Across the middle of a submarine's clear canopy goes a strap that holds it down and looks like a hatch tower. We make 2,000 boats a year.

Datum: the deck's level on the boat's centreline. At this point the canopy is a half round of 40 mm radius. The deck's sides are nearly upright, 43 mm out; each has two screw holes 14 mm fore and aft of the middle and 14 mm below the deck, for 2.6 mm tapping screws.

The canopy has a 5 mm air vent in its crown. Air must get away through your part as fast as through that vent, or the boat won't dive. While it floods, the canopy can push up with 4 N. A small handwheel with a 3 mm peg is cemented on top, 46.5 mm above the deck. Sun, pool water, knocks.

The strap must follow canopy and deck closely, carry a round tower and look finished, so it is an ABS moulding with a 2 mm wall.

Its inside lies on the canopy's 40 mm radius and then on the deck's sides, down to 19 mm below the deck. Four 2.9 mm holes there take the screws from the side, where the 4 N load is hardly felt. The strap is 44 mm wide at its feet and waisted to about 29 mm above them, which keeps more of the canopy clear.

The tower is 34 mm across and hollow underneath, which leaves a 4.5 mm high chamber over the canopy's vent. Four 2.5 mm holes lead out of it. Their area, 4 x 4.9 = 19.6 mm², equals that of the 5 mm vent, so the strap passes air as fast as the vent does; in series, the two pass about 0.7 of what either would alone. A 3.1 mm hole in the middle takes the handwheel's peg, inside a low rim.

CAD program (CadQuery, mm):

```python
"""Arch."""

import math
import cadquery as cq

MID = 325  # the strap's middle, from the tip of the boat's nose
WALL = 2
DRAFT = 1
DECK_Z = 103
DECK_HALF = 43
SHELL_SCREW_ZS = (89, -100)
CANOPY_R = 40
ARCH_W, ARCH_WAIST, ARCH_FOOT = 44, 28, -19
ARCH_SCREW_YS = (MID - 14, MID + 14)
HATCH_D, HATCH_TOP, HATCH_FLOOR = 34, 48, 46.5
HATCH_VENT, HATCH_VENT_R = 2.5, 10.5


def polar(r, angle):
    return r * math.cos(math.radians(angle)), r * math.sin(math.radians(angle))


def arch_form(out, foot=ARCH_FOOT):
    """The room under the arch, grown by out: it lies on the canopy and on the deck's sides."""
    r = CANOPY_R + out
    knee = (DECK_HALF + out, -6)
    touch = polar(r, math.degrees(math.acos(r / math.hypot(*knee)) + math.atan2(knee[1], knee[0])))
    toe = (knee[0] + (knee[1] - foot) * math.tan(math.radians(0.6)), foot)
    return (
        cq.Workplane("XZ")
        .moveTo(*touch)
        .lineTo(*knee)
        .lineTo(*toe)
        .lineTo(-toe[0], foot)
        .lineTo(-knee[0], knee[1])
        .lineTo(-touch[0], touch[1])
        .threePointArc((0, r), touch)
        .close()
        .extrude(ARCH_W, both=True)
    )


half, waist = ARCH_W / 2, ARCH_WAIST / 2
side = [(half, ARCH_FOOT), (waist - 0.5, 27), (half, 34), (half, 60)]
side_outline = (
    cq.Sketch()
    .polygon(side + [(-y, z) for y, z in side[::-1]] + side[:1])
    .vertices(cq.selectors.BoxSelector((-waist, 26, -1), (waist, 28, 1)))
    .fillet(12)
    .reset()
    .vertices(cq.selectors.BoxSelector((-half - 1, 33, -1), (half + 1, 35, 1)))
    .fillet(2)
    .reset()
)
hatch_section = (
    cq.Sketch()
    .polygon([
        (0, 34),
        (HATCH_D / 2 + 0.25, 34),
        (HATCH_D / 2, HATCH_TOP),
        (HATCH_D / 2 - 3, HATCH_TOP),
        (HATCH_D / 2 - 3.5, HATCH_FLOOR),
        (0, HATCH_FLOOR),
        (0, 34),
    ])
    .vertices(cq.selectors.NearestToPointSelector((HATCH_D / 2, HATCH_TOP, 0)))
    .fillet(1)
    .reset()
)

arch = arch_form(WALL).intersect(cq.Workplane("YZ").placeSketch(side_outline).extrude(60, both=True))
arch = arch.union(cq.Workplane("XZ").placeSketch(hatch_section).revolve(360, (0, 0, 0), (0, 1, 0)))

room = cq.Workplane("XY", origin=(0, 0, 30)).circle((HATCH_D - 3.6) / 2).extrude(HATCH_FLOOR - WALL - 30, taper=DRAFT)
middle_hole = cq.Workplane("XY", origin=(0, 0, 40)).circle(3.1 / 2).extrude(10)
vents = (
    cq.Workplane("XY", origin=(0, 0, HATCH_FLOOR))
    .polarArray(HATCH_VENT_R, 0, 360, 4)
    .circle(HATCH_VENT / 2)
    .extrude(1.5 * WALL, both=True)
)
screws = (
    cq.Workplane("YZ")
    .pushPoints([(y - MID, SHELL_SCREW_ZS[0] - DECK_Z) for y in ARCH_SCREW_YS])
    .circle(2.9 / 2)
    .extrude(60, both=True)
)
arch = arch.cut(arch_form(0, ARCH_FOOT - 1)).cut(room).cut(middle_hole).cut(vents).cut(screws)

result = arch
```
